Front half of a cable lock's body; a rear half closes it at the split plane. From the bottom centre there, x right, y up, in mm:

1. Match the rear's 23.5x53.5 outline, corners R8; rise 9 at most.
2. Show four dials, 14x3.9, at y=7.7, 15.4, 23.1 and 30.8, 1 proud, and hold them endways.
3. Half-seats for: 6.8 sleeves; reset stem 4.6, shoulder y=2.6; bolt head 4.4x5 from x=-1.1, stopped at y=43.3; release slide (travel 3) with 4.4 neck ending x=1.5, 7-wide cap from x=-3.8 above y=52.2, bearing up at y=50.7; its 2.6 spring at y=48.4, ending x=8.2; 4 mm ball at (-4.6,46.5), entering at (-6,53.2); 3.6 cable leaving (11.75,42.5) 33° right of upright; 4.8x3.4 anchor 6.1 inside.
4. Slide and anchor each pull 300 N, shared with the rear.
5. Flat 12x10 field for a mark; works in rain; opening leaves marks; 200,000 a year.

Many seats in a thin, light body call for an injection moulding. PA6-GF30 carries the pull: the anchor bears on its rib at 300 / 9 mm² = 33 MPa.

Every seat is halved at the split plane, so the tool opens straight without side cores. The face lies 6 mm in front of the dial axis, which leaves the 7 mm dial radius 1 mm proud. Windows of 10.5 x 4.3 mm give each dial 0.2 mm a side and hold it endways. Behind each window the opening widens to clear the rim.

The mark sits on a pad 1.7 mm high in two steps, cored from behind to avoid a thick lump. Three index marks lie between the windows.

Tongues 0.8 mm thick and 1.6 mm long run along the sides, with a gap for the cable. Two 2 mm posts, 4 mm long, enter first and guide the halves together. All are welded, so there is no screw to undo.

The part in CadQuery (millimetres):

```python
"""Front shell."""

from math import cos, radians, sqrt, tan
import cadquery as cq

PLAY = 0.12  # a side, in running fits
STROKE = 3
WIDTH, HEIGHT, CORNER, EDGE = 23.5, 53.5, 8, 2
FRONT = 6
WALL, FLOOR, FLOOR_FILLET, RIB = 1.7, 1.5, 0.6, 1.2
DRAFT = 1
RIB_DRAFT = 0.6
PAD_W, PAD_BOTTOM, PAD_CORNER, PAD_INSET, PAD_LEDGE = 20, 34.6, 3, 0.4, 0.9
PAD_STEP, PAD_RISE = 0.7, 1  # heights of its two steps
WINDOW_W, WINDOW_H, WINDOW_BEVEL = 10.5, 4.3, 0.15
MARK_D, MARK_DOT, MARK_DEPTH = 2.8, 1.6, 0.3
CEILING, BULKHEAD = 50.7, 44.5  # below the top wall, and on top of the cross rib
SADDLE_X = -4.5
SADDLE_FROM = 0.5
SADDLE_TO = 1.5
TONGUE_W, TONGUE_H, TONGUE_RUNS = 0.8, 1.6, [(-1, 3, 49.5), (1, 3, 34.6), (1, 46.4, 49)]  # side, from, to
POSTS, POST_D, POST_L, POST_ROOT = [(-6.6, 40), (6.9, 45)], 2, 4, 2.4
DIAL_D = 14
DIAL_W = 3.9
PITCH = 7.7
DIALS = [PITCH * k for k in (1, 2, 3, 4)]
WEBS = [y + PITCH / 2 for y in DIALS[:-1]]
SLEEVE_D = 6.8
SLEEVE_BELOW = 0.35
SLEEVES = [y - DIAL_W / 2 - SLEEVE_BELOW for y in DIALS]
STEM_D = 4.6
RESET_SEAT = 2.6
COLLAR_T = 1.2
COLLAR_Y = BULKHEAD - RIB - COLLAR_T
RAMP_FROM = -1.1
RAMP_TO = 3.3
RAMP_T = 5
CAP_FROM = -3.8
CAP_TOP = 54.3
SLIDE_T, TRACK_Y, NECK_T, SLIDE_BACK = 7, 52.2, 4.4, 1.5
HEEL_Y = BULKHEAD + 0.4
FORK_Y = 47.6
SPRING_Y = 48.4
SPRING_SEAT = 8.2
SEAT_DEPTH = 0.7
LATCH_SPRING = (0.3, 2.6, 8, 8.4, SPRING_SEAT - SLIDE_BACK)
ENTRY, PIN_LEAN = (-6, 53.2), 12
BALL_D = 4
BALL_AT = (BULKHEAD + BALL_D / 2 - ENTRY[1]) / cos(radians(PIN_LEAN))  # the ball rests on the bulkhead
GUIDE_FROM, GUIDE_TO, CRADLE_TO, CRADLE_TOP = -3.3, -1.4, -1.8, FORK_Y - 2 * PLAY  # ribs round the ball
CABLE_D, EXIT_Y, EXIT_LEAN = 3.6, 42.5, 33
ANCHOR_D, ANCHOR_L, ANCHOR_AT, ANCHOR_RIB, GRIP_D = 4.8, 3.4, -6.1, 2, 3.4  # the rib pinches the jacket to GRIP_D
SHELF_X, SHELF_Y = 5.1, DIALS[-1] + WINDOW_H / 2 + 0.15
MOUTH_Y, MOUTH_L, MOUTH_W, MOUTH_DEPTH = 42.4, 7.6, 4.2, 0.4
PIN_AXIS = cq.Location((ENTRY[0], ENTRY[1], 0), (0, 0, 1), PIN_LEAN)  # Y runs out of the body
CABLE_AXIS = cq.Location((WIDTH / 2, EXIT_Y, 0), (0, 0, 1), -EXIT_LEAN)
SPRING_AXIS = cq.Location((0, SPRING_Y, 0), (0, 0, 1), -90)


def rod(d, start, end, axis=cq.Location()):
    """A cylinder along Y of the given axis, in the parting plane."""
    return cq.Solid.makeCylinder(d / 2, end - start, cq.Vector(0, start, 0), cq.Vector(0, 1, 0)).moved(axis)


def patch(x0, x1, y0, y1, axis=cq.Location()):
    corners = [cq.Vector(x0, y0, 0), cq.Vector(x1, y0, 0), cq.Vector(x1, y1, 0), cq.Vector(x0, y1, 0)]
    return cq.Face.makeFromWires(cq.Wire.makePolygon(corners, close=True)).moved(axis)


def block(x0, x1, y0, y1, depth):
    """A drafted box that reaches depth to each side of the parting plane."""
    return (
        cq.Workplane()
        .center((x0 + x1) / 2, (y0 + y1) / 2)
        .rect(x1 - x0, y1 - y0)
        .extrude(depth, taper=RIB_DRAFT)
        .mirror("XY", union=True)
        .val()
    )


def outline(inset=0):
    return (
        cq.Sketch()
        .push([(0, HEIGHT / 2)])
        .rect(WIDTH - 2 * inset, HEIGHT - 2 * inset)
        .reset()
        .vertices()
        .fillet(CORNER - inset)
        .reset()
    )


def shield(inset, z, height):
    """The pad, from z up: round below, and bounded by the body's outline above."""
    side, top = PAD_W / 2 - inset, HEIGHT - PAD_INSET - inset
    round_y = PAD_BOTTOM + PAD_W / 2  # centre of the round end
    corner_x, corner_y = WIDTH / 2 - CORNER, HEIGHT - CORNER  # centre of the outline's corner
    corner, blend = CORNER - PAD_INSET - inset, PAD_CORNER - inset  # radii
    dx = side - blend - corner_x  # from the corner's centre to the blend's
    dy = sqrt((corner - blend) ** 2 - dx**2)
    scale = corner / (corner - blend)
    meet_x, meet_y = corner_x + dx * scale, corner_y + dy * scale  # where the blend meets the corner
    return (
        cq.Workplane(origin=(0, 0, z))
        .moveTo(-side, round_y)
        .threePointArc((0, round_y - side), (side, round_y))
        .lineTo(side, corner_y + dy)
        .tangentArcPoint((meet_x, meet_y), relative=False)
        .tangentArcPoint((corner_x, top), relative=False)
        .lineTo(-corner_x, top)
        .tangentArcPoint((-meet_x, meet_y), relative=False)
        .tangentArcPoint((-side, corner_y + dy), relative=False)
        .close()
        .extrude(height, taper=DRAFT)
    )


def outside():
    """The solid form of the shell, with the pad and the index marks."""
    body = cq.Workplane().placeSketch(outline()).extrude(FRONT, taper=DRAFT).faces(">Z").edges().fillet(EDGE)
    body = body.union(shield(0, FRONT - EDGE, EDGE + PAD_STEP)).faces(">Z").edges().fillet(PAD_STEP / 2)
    body = body.union(shield(PAD_LEDGE, FRONT + PAD_STEP, PAD_RISE)).faces(">Z").edges().fillet(0.9 * PAD_RISE)
    for y in WEBS:
        at, up = cq.Vector(0, y, FRONT - MARK_DEPTH), cq.Vector(0, 0, 1)
        body = body.cut(cq.Solid.makeCone(MARK_D / 2 - MARK_DEPTH / 2, MARK_D / 2, MARK_DEPTH, at, up))
        body = body.union(cq.Solid.makeCone(MARK_DOT / 2, MARK_DOT / 2 - MARK_DEPTH, MARK_DEPTH, at, up))
    return body


def bay(face, depth):
    """One bay between the ribs; the ribs and posts round it thicken towards the floor."""
    if not face.innerWires():
        return cq.Solid.extrudeLinear(face, cq.Vector(0, 0, depth), taper=RIB_DRAFT)
    lean = depth * tan(radians(RIB_DRAFT))
    wall = face.outerWire()
    top = wall.offset2D(-lean, "intersection")[0].moved(cq.Location((0, 0, depth)))
    posts = [
        cq.Solid.makeCone(POST_ROOT / 2, POST_ROOT / 2 + lean, depth, wire.Center(), cq.Vector(0, 0, 1))
        for wire in face.innerWires()
    ]
    return cq.Solid.makeLoft([wall, top]).cut(*posts)


def room():
    """The hollow of the shell between its ribs."""
    side, bore = WIDTH / 2, CABLE_D / 2 + PLAY
    ribs = [
        patch(-side, side, CEILING, HEIGHT),  # top wall
        patch(-side, side, BULKHEAD - RIB, BULKHEAD),  # bulkhead
        patch(-side, side, 0, RESET_SEAT),  # seat of the reset button
        patch(-side, side, SLEEVES[0] - RIB - PLAY, SLEEVES[0] - PLAY),  # its guide
        *[patch(SADDLE_X, side, y + SADDLE_FROM, y + SADDLE_TO) for y in WEBS],  # saddles, which back the sleeves against a thumb
        patch(GUIDE_FROM, GUIDE_TO, BALL_AT - 2.2, -2, PIN_AXIS),  # guides the pin's ball past the fork
        patch(ENTRY[0] - 1, CRADLE_TO, CRADLE_TOP - RIB, CRADLE_TOP),  # cradle: it rings the ball, and the fork rides on it
        patch(SPRING_SEAT - SEAT_DEPTH, side, SPRING_Y - LATCH_SPRING[1] / 2 - RIB, HEIGHT),  # seat of the latch spring
        patch(-bore - RIB, side, ANCHOR_AT, ANCHOR_AT + ANCHOR_RIB, CABLE_AXIS),  # the anchor bears on this rib
        patch(-bore - RIB, -bore + 0.2, ANCHOR_AT, 0, CABLE_AXIS),  # its tie to the bulkhead
        patch(-1, 1, ANCHOR_AT - ANCHOR_L - 1, ANCHOR_AT, CABLE_AXIS),  # cradle of the anchor
        patch(SHELF_X, side, SHELF_Y, SHELF_Y + RIB),  # shelf, which keeps the rope's cut end off the top dial
        patch(DIAL_D / 2 + 0.5, side, SHELF_Y - 0.9, SHELF_Y + RIB),  # stop behind the anchor
    ]
    posts = [
        cq.Face.makeFromWires(cq.Wire.makeCircle(POST_ROOT / 2, cq.Vector(x, y, 0), cq.Vector(0, 0, 1)))
        for x, y in POSTS
    ]
    plan = patch(-side, side, 0, HEIGHT).cut(*ribs).clean().cut(*posts).clean()
    bays = [bay(face, FRONT + PAD_RISE) for face in plan.Faces()]

    hollow = (
        cq.Workplane()
        .placeSketch(outline(WALL))
        .extrude(FRONT - FLOOR, taper=DRAFT)
        .faces(">Z")
        .edges()
        .fillet(FLOOR_FILLET)
    )
    # the pad is cored from behind
    hollow = hollow.union(shield(PAD_LEDGE + 1.6, FRONT - FLOOR, PAD_STEP + PAD_RISE))
    return hollow.intersect(cq.Compound.makeCompound(bays))


def half_shell():
    """What both shells share: each holds one half of every seat."""
    seats = [
        rod(STEM_D + 2 * PLAY, -1, RESET_SEAT + 0.5),  # reset button
        rod(SLEEVE_D + 2 * PLAY, RESET_SEAT + 0.5, DIALS[-1]),  # its guide, and the saddles
        rod(BALL_D + 2 * PLAY, BALL_AT - 1.5, 2, PIN_AXIS),  # locking pin
        cq.Solid.makeCone(
            BALL_D / 2 + PLAY, BALL_D / 2 + 0.8, 2, cq.Vector(0, -1.1, 0), cq.Vector(0, 1, 0)
        ).moved(PIN_AXIS),  # its flared mouth
        rod(CABLE_D + 2 * PLAY, ANCHOR_AT + ANCHOR_RIB - 0.2, 4, CABLE_AXIS),  # jacket, its grip and the anchor
        rod(GRIP_D, ANCHOR_AT, 0, CABLE_AXIS),
        rod(ANCHOR_D + 2 * PLAY, ANCHOR_AT - ANCHOR_L - 0.25, ANCHOR_AT, CABLE_AXIS),
        rod(LATCH_SPRING[1] + 0.3, SLIDE_BACK, SPRING_SEAT, SPRING_AXIS),  # latch spring
        block(RAMP_FROM - PLAY, RAMP_TO + PLAY, COLLAR_Y, HEEL_Y, RAMP_T / 2 + PLAY),  # the bolt's square head, which can't turn
        block(ENTRY[0], SLIDE_BACK + STROKE, CEILING - 0.2, CAP_TOP, NECK_T / 2 + PLAY),  # slot, whose end stops the open slide
        block(CAP_FROM, WIDTH / 2, TRACK_Y, CAP_TOP, SLIDE_T / 2 + PLAY),  # track of the cap, whose end stops the shut one
    ]
    body = outside().cut(room())
    for seat in seats:
        body = body.cut(seat)
    mouth = (  # oblong mouth for the cable
        cq.Workplane("YZ", origin=(WIDTH / 2, 0, 0))
        .center(MOUTH_Y, 0)
        .slot2D(MOUTH_L, MOUTH_W)
        .extrude(-MOUTH_DEPTH)
    )
    return body.cut(mouth)


def seam():
    """Tongues and posts, which reach below the parting plane."""
    ring = (
        cq.Workplane()
        .placeSketch(outline(WALL - TONGUE_W))
        .extrude(-TONGUE_H)
        .cut(cq.Workplane().placeSketch(outline(WALL)).extrude(-TONGUE_H))
    )
    joint = []
    for side, start, end in TONGUE_RUNS:
        run = cq.Solid.makeBox(WIDTH, end - start, TONGUE_H, cq.Vector(min(0, side * WIDTH), start, -TONGUE_H))
        joint += ring.intersect(run).solids().vals()
    for x, y in POSTS:  # the posts enter first, and pilot the rear shell over the works
        joint.append(
            cq.Solid.makeCone(POST_D / 2, POST_D / 2 - 0.04, POST_L, cq.Vector(x, y, 0), cq.Vector(0, 0, -1))
        )
    return cq.Workplane().newObject(joint)


x, half = (size / 2 + FRONT * tan(radians(RIB_DRAFT)) for size in (WINDOW_W, WINDOW_H))
windows = [block(-x, x, y - half, y + half, FRONT + 1) for y in DIALS]
rims = [block(-x - 0.7, x + 0.7, y - half, y + half, FRONT - 0.9) for y in DIALS]  # room for the dials' rims

shell = half_shell().cut(cq.Compound.makeCompound(windows))
shell = (
    shell.edges(
        cq.selectors.BoxSelector(
            (-x - 0.2, DIALS[0] - half - 0.2, FRONT - 0.01),
            (x + 0.2, DIALS[-1] + half + 0.2, FRONT + 0.01),
        )
    )
    .edges("not %CIRCLE")
    .chamfer(WINDOW_BEVEL)
)
shell = shell.cut(cq.Compound.makeCompound(rims)).union(seam())

result = shell
```
